- Carries the two circuit boards of a racing drone above its hub, while the battery's strap crosses underneath.
- Datum: centre of the hub, z = 0 where the boards' 3 mm spacers stand.
- Above: spacers 6 mm across, on M3 screws in a 30.5 mm square. The rear two are pads of the lead bracket, whose bar lies on the hub's rear rim, from 18.7 mm behind the centre and up to z 0.5 mm.
- Under the lower board's front edge hangs a socket 10 mm wide. It lies 13.8 to 18 mm ahead of the centre and reaches down to z 0.1 mm.
- Below: the hub's web, with its top at z -6 mm and the same four screw holes. The hub's opening is 38.4 mm square, and its rim is at z -2 mm.
- Strap: 20 mm wide and 1.2 mm thick. It lies on the web midway between front and rear screws, runs from side to side, and must slide in after assembly.
- Load: boards of about 25 g, and up to 20 N from the battery lead at the two rear screws.
- 100 a year; every gram counts.

What matters here is the gap for the strap. The plate is 2 mm thick and stands on four feet 4 mm high, which together fill the 6 mm between web and spacers. Over a 1.2 mm strap that leaves 2.8 mm to thread it. The feet are 6.2 mm across, so 24.3 mm stays open between front and rear ones for the 20 mm strap.

Each screw clamps spacer, plate, foot and web in one column, so the plate hardly bends. That allows material to go: the sides draw in to a waist 17.4 mm wide, and a triangle is cut out at front and rear. The outline is 36.9 mm square, so the feet enter the hub's opening freely, and the rear edge clears the bracket's bar by 0.25 mm.

The top of the front and rear bars is sunk by 0.5 mm over their middle 12 mm, to make room for the lower board's socket. Over a flat bar the socket would hang only 0.1 mm clear, which is less than sintering can hold, and a bar that comes out proud would press on the socket's solder joints. The recess gives 0.6 mm of air and leaves 1.5 mm of bar, and with one at each end the plate still fits either way round.

It is sintered in PA12 without a tool, with its top face down and its feet upright.

CAD program (build123d, mm):

```python
"""Stack plate. Carries the boards on four feet, clear of the battery strap that crosses the hub's web."""

import math
from build123d import *

M3_HOLE = 3.2
BLEND = 0.6  # on rounded edges
CORNERS = [(-1, 1), (-1, -1), (1, 1), (1, -1)]  # the four screws: rear right, front right, rear left, front left
HUB_TOP, HUB_BOTTOM = -2, -12
HUB_MID = (HUB_TOP + HUB_BOTTOM) / 2
WEB_W, WEB_T = 6.4, 2
WEB_TOP = HUB_MID + WEB_T / 2
STACK_PITCH = 30.5  # flight controller pattern, M3
STACK_T = 2
STACK_LOBE_R = 3.2
STACK_FOOT_D = 6.2
STACK_WAIST = 8.7
STACK_BAR = 12.7  # inner edge of the front and rear bars
SOCKET_ROOM = (12, 0.5)  # recess in each bar for the lower board's socket: width, depth
UP = (Align.CENTER, Align.CENTER, Align.MIN)
STACK_HOLES = [(sx * STACK_PITCH / 2, sy * STACK_PITCH / 2) for sx, sy in CORNERS]

half = STACK_PITCH / 2
edge, apex = half + STACK_LOBE_R, WEB_W / math.sqrt(2)
waist_r = (half**2 + (half - STACK_WAIST) ** 2 - STACK_LOBE_R**2) / (2 * (edge - STACK_WAIST))  # tangent to both lobes
lobe = Vector(half, half)
touch = lobe + (Vector(STACK_WAIST + waist_r, 0) - lobe).normalized() * STACK_LOBE_R
with BuildPart() as plate:
    with BuildSketch():
        with BuildLine():
            Line((0, edge), (half, edge))
            TangentArc((half, edge), touch, tangent=(1, 0))
            RadiusArc(touch, (STACK_WAIST, 0), -waist_r)
            mirror(about=Plane.XZ)
            mirror(about=Plane.YZ)
        make_face()
        with PolarLocations(0, 2):
            Polygon((0, apex), (STACK_BAR - apex, STACK_BAR), (apex - STACK_BAR, STACK_BAR), align=None, mode=Mode.SUBTRACT)
    extrude(amount=-STACK_T)
    fillet(plate.faces().sort_by(Axis.Z)[-1].outer_wire().edges(), BLEND)
    with Locations(*[(x, y, WEB_TOP) for x, y in STACK_HOLES]):
        Cylinder(STACK_FOOT_D / 2, -WEB_TOP - STACK_T, align=UP)
    with Locations(*STACK_HOLES):
        Hole(M3_HOLE / 2)
    with Locations((0, edge, 0), (0, -edge, 0)):  # in both bars, so that the plate fits either way round
        Box(SOCKET_ROOM[0], 2 * (edge - STACK_BAR), 2 * SOCKET_ROOM[1], mode=Mode.SUBTRACT)

result = plate.part
```
